- Joins a damper's rod to its upper eye and takes the spring's thrust.
- All distances run downward from the eye's centre.
- Eye: steel ring 34.9 across, 26 wide, axis square to the rod.
- Spring plate: 3.04 thick, hole 17.3, its flat upper face at 30.5 mm and 29.7 across. It pushes up with 3,000 N at worst, and this part must centre it.
- Below the plate a rubber stop has a recess 17.5 across that ends at 39.0.
- Rod: 10.98 across up to 35.5 mm. It then narrows in a cone of 30° a side to an M8 × 1 stud that ends at 21.5, threaded over its last 8 mm.
- The rod pulls with up to 2,400 N. The eye also bends the joint with 7 Nm, which the stud shouldn't carry.
- Fitted last, by screwing, beside finished rubber parts; never removed.
- 30,000 a year.

This part must weld to the ring yet screw to the rod. Low-carbon C10C does both, and cold forming it like a nut suits the volume. The ring is welded on first and the thread tapped afterwards, so heat can't distort it.

From below, a socket of 11.05, about 3 mm deep, takes the full rod, so bending bypasses the stud. A 30° cone follows, on which the rod seats when tightened. The M8 thread runs to 19.5 mm from the lower end, 2.5 mm past the stud's tip, and engages all 8 mm of its thread.

The shank is 17 across and 8 long: it centres the plate and ends inside the rubber's recess. A collar of 28 takes the spring's thrust within the plate's flat. Above it the body tapers to a 14 mm nose, where 3,000 N / 115 mm² gives 26 MPa and the 7 Nm add 28 MPa.

The nose is flat and the ring round, so the fillet weld must bridge up to 1.5 mm at the sides.

The model, in CadQuery:

```python
"""Eye boss. z = 0 is its lower end, 38.5 mm below the eye's centre, and z runs up towards the eye.

Sizes named ..._X are distances up the damper from the centre of its lower eye.
"""

from math import radians, tan
import cadquery as cq

SPAN = 425
RING_D = 34.925
BOSS_D, BOSS_NOSE_D, BOSS_COLLAR = 28, 14, 3  # the spring presses the rod seat against this collar
SHANK_D, SHANK_L = 17, 8  # the boss's shank passes through the seat
SOCKET_D, SOCKET_L, BOSS_THREAD = 11.05, 3, 19.5  # the socket grips the full rod, so the stud isn't bent
SPRING_X = 176.5
SPRING_L = 220
SEAT_T = 3.04
DISH_H = 5
ROD_D = 10.94  # 11 f7 once chromed
STUD_D = 8
STUD_PITCH = 1
CONE = 30
ROD_SEAT_X = SPRING_X + SPRING_L
BUMP_X = ROD_SEAT_X - DISH_H
BOSS_X = BUMP_X + SEAT_T - SHANK_L
BOSS_L = SPAN - RING_D / 2 - BOSS_X


def on_cone(d):
    """How far past the rod's full diameter its cone is d across."""
    return (ROD_D - d) / 2 / tan(radians(CONE))


BOSS_CORE = STUD_D - STUD_PITCH
BOSS_SOCKET = [(BOSS_CORE / 2, SOCKET_L + on_cone(BOSS_CORE)), (SOCKET_D / 2, SOCKET_L + on_cone(SOCKET_D)), (SOCKET_D / 2, 0)]
BOSS_OUTSIDE = [(SHANK_D / 2, 0), (SHANK_D / 2, SHANK_L), (BOSS_D / 2, SHANK_L), (BOSS_D / 2, SHANK_L + BOSS_COLLAR),
                (BOSS_NOSE_D / 2, BOSS_L)]

boss = (
    cq.Workplane("XZ")
    .polyline([*BOSS_SOCKET, *BOSS_OUTSIDE, (BOSS_CORE / 2, BOSS_L)])
    .close()
    .revolve(360, (0, 0, 0), (0, 1, 0))
    .cut(cq.Workplane("XY").circle(STUD_D / 2).extrude(BOSS_THREAD))
)

result = boss
```
